When a panel cleaner rolls home onto its shuttle, its left front wheel must meet a rubber buffer. The buffer is 25 mm across, has an M6 stud 8 mm long, and is centred 74.6 mm above the parking track. Design the support that holds it there. It stands on the track, a 30 mm wide aluminium slot profile, and may not be wider than the track, because a guide wheel passes 2 mm beside it. If the cleaner arrives askew, this one buffer takes the motor's whole 250 N. Fitters should be able to shift or replace it with hand tools. It stays outdoors, and 200 are needed yearly.

A short piece of 30 x 30 slot profile in 6063-T6 answers most of this at once. It is exactly as wide as the track, a stock bracket holds it, and the buffer's short stud screws into a nut in its slot, so the buffer's height can be set without drilling.

It is sawn to 90 mm. The buffer's upper edge is at 74.6 + 12.5 = 87.1 mm, so it lies within the post's face with about 3 mm over.

At 250 N the moment at the foot is 250 x 0.0746 = 18.7 N m. With a section modulus of about 1.9 cm3 the stress is 10 MPa. The bar is far stronger than it needs to be, but a smaller section would need other nuts and brackets. Anodising is the only finish, and no end needs tapping.

The model, in FreeCAD:

```python
"""Stop post."""

import math
import FreeCAD as App
import Part
from FreeCAD import Vector

PROFILE, SLOT, SLOT_LIP, SLOT_ROOM, SLOT_DEPTH, SLOT_FLOOR = 30, 8.2, 2.2, 16.5, 9.2, 8.8
CORE_D, CORNER_HOLE_D, CORNER_HOLE_AT = 6.8, 4.2, 11.6
HALF = PROFILE / 2
STOP_POST_L = 90


def outline(*corners):
    """A closed face through corners (u, v), or (u, v, radius) where one is rounded."""
    points, runs = [Vector(c[0], c[1], 0) for c in corners], []
    for k, (corner, p) in enumerate(zip(corners, points)):
        if len(corner) < 3:
            runs.append([p])
            continue
        a, b = (points[k - 1] - p).normalize(), (points[(k + 1) % len(points)] - p).normalize()
        half, r = math.acos(a.dot(b)) / 2, corner[2]
        runs.append([p + a * (r / math.tan(half)), p + (a + b).normalize() * (r / math.sin(half) - r), p + b * (r / math.tan(half))])
    edges = []
    for a, b in zip(runs, runs[1:] + runs[:1]):
        if len(a) == 3:
            edges.append(Part.Arc(*a).toShape())
        if (a[-1] - b[0]).Length > 1e-6:
            edges.append(Part.LineSegment(a[-1], b[0]).toShape())
    return Part.Face(Part.Wire(edges))


def profile_section():
    cavity_end = HALF - SLOT_DEPTH + (SLOT_ROOM - SLOT_FLOOR) / 2
    flank = [(HALF, SLOT / 2, 0.5), (HALF - SLOT_LIP, SLOT / 2), (HALF - SLOT_LIP, SLOT_ROOM / 2), (cavity_end, SLOT_ROOM / 2), (HALF - SLOT_DEPTH, SLOT_FLOOR / 2)]
    side = [(u, -v, *r) for u, v, *r in flank] + flank[::-1] + [(HALF, HALF, 2)]
    return outline(*((u * c - v * s, u * s + v * c, *r) for c, s in ((1, 0), (0, 1), (-1, 0), (0, -1)) for u, v, *r in side))


def profile(length):
    bar = profile_section().extrude(Vector(0, 0, length))
    holes = [Part.makeCylinder(CORE_D / 2, length)]
    for x in (-CORNER_HOLE_AT, CORNER_HOLE_AT):
        for y in (-CORNER_HOLE_AT, CORNER_HOLE_AT):
            holes.append(Part.makeCylinder(CORNER_HOLE_D / 2, length, Vector(x, y, 0)))
    return bar.cut(holes)


result = profile(STOP_POST_L)
Part.show(result)
```
